- Closes the underside of a sealed mains adapter for outdoor blinds and carries its circuit board. It is never reopened.
- Datum: middle of the board's length, centre plane, underside of the product.
- Upper shell (polycarbonate, 38 mm wide, 2.5 mm walls): its edge lies at height 10 mm, dropping to 8 mm beyond 46 mm from the middle. Inside the edge is a rebate 17.7 mm off centre, up to height 11.6 mm. Its end walls come down to height 1.4 mm over a width of 28.4 mm. Seen from the side, its ends follow a 49.7 mm radius about x = 0.7 mm, height 10 mm. Three grooves, 2.7 mm wide and 0.25 mm deep, run round it at x = -38.8, -33.5 and -28.2 mm and carry on in this part.
- Board: 82 x 32 x 1.6 mm, underside at height 5 mm, pressed down from above at 0 and ±37.5 mm along both long edges. It has a 2.2 mm hole at (37.5, 11) and a 3.2 x 2.2 mm slot at (-37.5, 11). Leads hang 1.5 mm below it.
- The joint must keep out dust and splashes (IP54) from -20 to +70 °C.
- 30,000 a year.

As the unit is never reopened, I weld it. That asks for the upper shell's own plastic, flame-retardant polycarbonate. A tongue 1.1 mm thick and 1.5 mm high lines the two shells up in the rebate. One closed ridge, 0.3 mm high, runs along the tongues, down the steps and under the end walls, and melts to form the seal.

The floor is 2.5 mm thick, which leaves 1 mm below the leads. Six ribs stand exactly under the places where the board is pressed, so the clamping doesn't bend it. Two 2.0 mm pegs pass 1.4 mm above the board with chamfered tips. Both stand on the same side of the centre plane, so the board can't be fitted turned round.

Everything draws in one direction with 1° of draft on the walls, so a two-plate injection mould without slides makes it.

The model, in CadQuery:

```python
"""Lower shell."""

from math import radians, tan
import cadquery as cq

BARREL_X, BARREL_R, HALF_W, HEIGHT = 0.7, 49.7, 19, 33
EDGE_R, FOOT_R = 3.5, 3
SEAM_Z, STEP_X, STEP_Z, STEP_DRAFT = 10, 46, 8, 8
BAND_X, BAND_W, BAND_PITCH, BAND_DEPTH = -33.5, 2.7, 5.3, 0.25
DRAFT = 1
SHUT_OFF = 3
WALL, PLAY, APRON_W = 2.5, 0.1, 28.4
TONGUE_T, TONGUE_H, DIRECTOR_H, WELD_L = 1.1, 1.5, 0.3, 95
TONGUE_Y = HALF_W - WALL + TONGUE_T / 2
RIB_X = 37.5
RIB_Y = 14
RIB_T = 1.1
PEG_Y, PEG_HOLE, PEG_H = 11, 2.2, 5.5
NECK_Z = 1.4
BOARD_Z = 5


def slope(angle):
    return tan(radians(angle))


def tray_hull(inset):
    """The tray's skin, set in by inset: barrel-shaped at the ends, drafted from the seam, and run on a little above it."""
    top = SEAM_Z + 5
    y_low, y_top = [HALF_W - inset + (z - SEAM_Z) * slope(DRAFT) for z in (inset, top)]
    section = (
        cq.Workplane("YZ")
        .polyline([(-y_low, inset), (y_low, inset), (y_top, top), (-y_top, top)])
        .close()
        .extrude(2 * BARREL_R, both=True)
    )
    barrel = cq.Plane(origin=(BARREL_X, 0, SEAM_Z), xDir=(0, 0, 1), normal=(0, 1, 0))
    return (
        cq.Workplane(barrel)
        .circle(BARREL_R - inset)
        .extrude(HALF_W + 1, both=True)
        .intersect(section)
        .edges("not(<Z or >Z)")
        .fillet(EDGE_R - inset)
        .faces("<Z")
        .edges()
        .fillet(FOOT_R - inset)
    )


def bands(floor):
    """The three shallow grooves round the body, down to the given skin."""
    return (
        cq.Workplane("XY", origin=(BAND_X, 0, SEAM_Z))
        .rarray(BAND_PITCH, 1, 3, 1)
        .box(BAND_W, 3 * HALF_W, 2 * HEIGHT)
        .cut(floor)
    )


def bulkhead_x(z):
    return STEP_X - (z - NECK_Z) * slope(DRAFT)


def apron_y(z):
    return APRON_W / 2 + (z - NECK_Z) * slope(SHUT_OFF)


def step_x(z):
    return STEP_X + (SEAM_Z - z) * slope(STEP_DRAFT)


def aprons(play):
    """The room of the upper shell's end walls, which reach down to NECK_Z."""
    outlines = [
        cq.Workplane("XY", origin=(bulkhead_x(z) - play + BARREL_R / 2, 0, z))
        .rect(BARREL_R, 2 * (apron_y(z) + play))
        .val()
        for z in (NECK_Z - play, HEIGHT)
    ]
    return cq.Workplane(obj=cq.Solid.makeLoft(outlines, True)).mirror("YZ", union=True)


def over_seam(play):
    """All that lies above the stepped seam."""
    ledge = STEP_Z - play
    foot_x = step_x(ledge) - play
    return (
        cq.Workplane("XZ")
        .polyline([(0, SEAM_Z), (STEP_X - play, SEAM_Z), (foot_x, ledge),
                   (2 * BARREL_R, ledge), (2 * BARREL_R, 2 * HEIGHT), (0, 2 * HEIGHT)])
        .close()
        .extrude(3 * HALF_W, both=True)
        .edges(cq.selectors.NearestToPointSelector((foot_x, 0, ledge)))
        .fillet(0.6)
        .mirror("YZ", union=True)
        .union(aprons(play))
    )


def tongues():
    """Their ends run on from the seam's steps."""
    top = SEAM_Z + TONGUE_H
    x_low, x_top = step_x(SEAM_Z) - PLAY, step_x(top) - PLAY
    return (
        cq.Workplane("XZ", origin=(0, TONGUE_Y, 0))
        .polyline([(-x_low, SEAM_Z), (x_low, SEAM_Z), (x_top, top), (-x_top, top)])
        .close()
        .extrude(TONGUE_T / 2, both=True)
        .mirror("XZ", union=True)
    )


def weld_bead():
    """One closed ridge: along the tongues, down the steps and under the aprons. It is an energy director where level, a shear joint where steep."""
    top, ledge, land = SEAM_Z + TONGUE_H, STEP_Z - PLAY, NECK_Z - PLAY
    left, right = BARREL_X - WELD_L / 2, BARREL_X + WELD_L / 2
    end = [(apron_y(land) + PLAY, land), (apron_y(ledge) + PLAY, ledge), (TONGUE_Y, ledge)]
    side = [(s * (step_x(z) - PLAY), TONGUE_Y, z) for s, z in ((-1, ledge), (-1, top), (1, top), (1, ledge))]
    path = cq.Workplane("XY").polyline(
        [(left, 0, land), *[(left, *at) for at in end], *side, *[(right, *at) for at in end[::-1]], (right, 0, land)]
    )
    return (
        cq.Workplane("XZ", origin=(left, 0, land))
        .polygon(4, 2 * DIRECTOR_H)
        .sweep(path, transition="right")
        .mirror("XZ", union=True)
    )


# ribs that carry the board
ribs = (
    cq.Workplane("XY", origin=(0, 0, WALL))
    .rarray(RIB_X, 2 * RIB_Y + 3, 3, 2)
    .rect(RIB_T + 0.3, 3)
    .extrude(BOARD_Z - WALL, taper=DRAFT)
)

# pegs that take it one way only
pegs = (
    cq.Workplane("XY", origin=(0, PEG_Y, WALL))
    .pushPoints([(-RIB_X, 0), (RIB_X, 0)])
    .circle(PEG_HOLE / 2 - PLAY)
    .extrude(PEG_H)
    .faces(">Z")
    .edges()
    .chamfer(0.5)
)

result = (
    tray_hull(0)
    .cut(bands(tray_hull(BAND_DEPTH)))
    .cut(tray_hull(WALL))
    .cut(over_seam(PLAY))
    .union(tongues())
    .union(weld_bead())
    .union(ribs)
    .union(pegs)
)
```
